Squeezing two handles opens the clamp of a small fan. This is the lower handle and jaw in one. 200,000 are needed a year.

All positions are from the pivot pin's axis.
- Pin: 5 mm. The upper jaw's ears stand 42.6 mm apart inside.
- Rubber pad, 40 mm wide: its back lies 19 mm below the axis, from 58 to 32 mm forward, then ramps up to 9 mm below at 11.5 mm forward. It is pressed 54 mm forward by boards with up to 70 N, and about 20 mm forward by poles with up to 150 N. Two slots run across its back, 35 mm long and 1.6 mm wide, 54 and 29.5 mm forward; they reach up to 15 and 12 mm below the axis.
- Spring round the pin: 22 mm outside, 35.3 mm wide. Its 3 mm leg, 16.1 mm left of centre seen from the front and 42 mm long, runs rearward, falling at 10°, and pushes down with up to 3.3 N m.
- Fingers pull up with 75 N, 45 mm behind the pin.
- On its stand the fan's desk lies 38 mm below the axis, and a finger must still get under the handle.
- The jaw swings 36.5° open.

The jaw is a lever loaded at three places: pad, spring leg and fingers. A shallow ABS trough with ribs both ways carries that with 2.5 mm walls and no thick sections. It is 41 mm wide at the bottom and widens upward with its draft, which leaves about 0.4 mm a side between the upper jaw's ears.

The underside runs flat, 28 mm below the pin, under the jaw. Behind the pin it sweeps up, so the handle's end stands about 17 mm over the desk and a finger fits below it.

The spring's leg needs a firm line to push on, so a lengthwise rib lies under it, and a groove in a cross rib keeps it there. Further cross ribs stand under the pad where boards and poles press.

Two ribs, 1.6 mm thick, run across the jaw, rise into the pad and take its fore-and-aft pull, so the glue doesn't carry it alone. The mould parts along the walls' edge, and a pin from each side forms the pivot holes.

The model, in CadQuery:

```python
"""Lower jaw, placed as on the fan's stand: x runs across, y rearward and z up from the desk. The pin's axis lies at y = PIN_Y, z = PIN_Z."""

import math

import cadquery as cq

JAW_NOSE = -28
JAW_WALL = 2.5
JAW_DRAFT = 0.75
GRIP_FROM, GRIP_PITCH, GRIP_LENGTHS = 56, 8, (26, 33, 34, 34, 29, 15)
PIN_Y = 31
PIN_Z = 38
EAR_R = 11
PIN_D = 5
POLE_Y = 7.75
LIP_R = 2.5
NOSE_Y = -23
SADDLE_LIP = (1.5, 26)
SADDLE = [(5.5, 26), (18, 32)]
KEY_L, KEY_T, KEY_DEPTH = 35, 1.6, 3  # ribs of the jaws stand in slots of the pads
LOWER_W, LOWER_TIP, LOWER_FACE, LOWER_RIB_Z = 41, 97, 19, 26
LOWER_BACK = [(-31, 10), (25, 10), (65, 13.3), (101, 18.3)]  # the handle sweeps up, so that a finger gets under it on the base
LEG_RIB_Y = 60
SPRING_WIRE = 3
SPRING_R = 9.5
SPRING_PITCH = 3.1
SPRING_LEG = 42
LEG_SLOPES, LEG_SEAT = {1: 24, -1: -10}, 14  # upper and lower leg; each bears on a rib with its last LEG_SEAT, and lies in a groove of the cross rib
SPRING_WRAP = 10 * 360 + 180 - LEG_SLOPES[1] + LEG_SLOPES[-1]
SPRING_X = SPRING_PITCH * SPRING_WRAP / 720
LOWER_RIBS = (0.5 - SPRING_X, -5, 5, SPRING_X - 0.5)
LOWER_KEYS = [(NOSE_Y, LOWER_FACE + KEY_DEPTH + 1), SADDLE_LIP]


def polar(radius, angle):
    return radius * math.cos(math.radians(angle)), radius * math.sin(math.radians(angle))


def rib(length, low, high, width):
    """A rib along x that is width thick at z = low and thickens toward z = high by its draft."""
    root = width + abs(high - low) * 0.021
    return (
        cq.Workplane("YZ")
        .polyline([(-width / 2, low), (width / 2, low), (root / 2, high), (-root / 2, high)])
        .close()
        .extrude(length / 2, both=True)
    )


def jaw_outline(width, tip, inset, z):
    half, centre = width / 2 - inset, tip - width / 2
    nose, radius = JAW_NOSE + inset, 4.5 - inset
    return (
        cq.Workplane("XY", origin=(0, 0, z))
        .moveTo(-half, centre)
        .lineTo(-half, nose + radius)
        .tangentArcPoint((-half + radius, nose), relative=False)
        .lineTo(half - radius, nose)
        .tangentArcPoint((half, nose + radius), relative=False)
        .lineTo(half, centre)
        .threePointArc((0, tip - inset), (-half, centre))
        .close()
        .val()
    )


def jaw_block(width, tip, inset, low, high, draft):
    top_inset = inset + (high - low) * math.tan(math.radians(draft))
    outlines = [jaw_outline(width, tip, inset, low), jaw_outline(width, tip, top_inset, high)]
    return cq.Workplane(obj=cq.Solid.makeLoft(outlines))


def ear_point(angle, radius=EAR_R):
    y, z = polar(radius, angle)
    return PIN_Y + y, PIN_Z + z


def leg_plane(side):
    """The root of the spring's upper (1) or lower (-1) leg, with z along the leg."""
    slope = LEG_SLOPES[side]
    root = ear_point(slope + side * 90, SPRING_R)
    return cq.Plane(origin=(side * SPRING_X, *root), xDir=(1, 0, 0), normal=(0, *polar(1, slope)))


def leg_notch(side):
    """The groove for a leg, open toward the other jaw and relieved up to the leg's seat."""
    notch = cq.Workplane(leg_plane(side)).workplane(offset=-3)
    for relief, length in ((0, SPRING_LEG + 1), (0.8, SPRING_LEG - LEG_SEAT)):
        notch = (
            notch.moveTo(0, side * (6 - SPRING_WIRE / 2 - relief))
            .slot2D(12, SPRING_WIRE + 0.4, 90)
            .extrude(length + 3)
        )
    return notch


def pin_hole():
    return cq.Workplane("YZ").moveTo(PIN_Y, PIN_Z).circle(PIN_D / 2 + 0.1).extrude(30, both=True)


def over_lower_wall():
    """All that lies over the edge of the lower jaw's walls and ears, which ramps up under the saddle."""
    radius, (y, z) = EAR_R - 1.5, SADDLE[1]
    return (
        cq.Workplane("YZ")
        .moveTo(*ear_point(170, radius))
        .threePointArc(ear_point(90, radius), ear_point(30, radius))
        .spline(
            [(LEG_RIB_Y, 28), (LOWER_TIP + 3, 21.5)],
            tangents=[polar(0.7, -60), (1, -0.1)],
            scale=False,
            includeCurrent=True,
        )
        .lineTo(150, 21.5)
        .lineTo(150, 90)
        .lineTo(-80, 90)
        .lineTo(-80, LOWER_FACE)
        .lineTo(SADDLE_LIP[0] - LIP_R, LOWER_FACE)
        .lineTo(y + 1.5, z - 3)
        .close()
        .extrude(70, both=True)
    )


def over_lower_back(rise):
    """All that lies more than rise over the outer face of the lower jaw."""
    return (
        cq.Workplane("YZ")
        .spline([(y, z + rise) for y, z in LOWER_BACK], tangents=[(1, 0), (1, 0.15)])
        .lineTo(LOWER_BACK[-1][0], 60)
        .lineTo(LOWER_BACK[0][0], 60)
        .close()
        .extrude(30, both=True)
    )


room = jaw_block(LOWER_W, LOWER_TIP, JAW_WALL, 9, 53, -JAW_DRAFT).intersect(over_lower_back(JAW_WALL))
for x in LOWER_RIBS:
    room = room.cut(rib(140, LOWER_RIB_Z, 9, 1.3).rotate((0, 0, 0), (0, 0, 1), 90).translate((x, 38, 0)))
for y in (NOSE_Y, NOSE_Y / 2, SADDLE_LIP[0], POLE_Y + 3, LEG_RIB_Y):
    room = room.cut(rib(LOWER_W, LOWER_RIB_Z, 9, KEY_T + 0.05).translate((0, y, 0)))

grips = cq.Workplane("XY")
for k, length in enumerate(GRIP_LENGTHS[1:-1], 1):
    grips = grips.moveTo(0, GRIP_FROM + k * GRIP_PITCH).slot2D(length - 6, 1.8)
grips = grips.extrude(LOWER_RIB_Z).intersect(over_lower_back(-0.8))

jaw = (
    jaw_block(LOWER_W, LOWER_TIP, 0, 9, 52, -JAW_DRAFT)
    .intersect(over_lower_back(0))
    .faces("<Z")
    .edges()
    .fillet(1.8)
    .union(grips)
    .cut(room)
    .cut(over_lower_wall())
    .cut(pin_hole())
    .cut(leg_notch(-1))
)
for y, tip in LOWER_KEYS:
    jaw = jaw.union(rib(KEY_L, tip, LOWER_FACE - 1, KEY_T).translate((0, y, 0)))

result = jaw
```
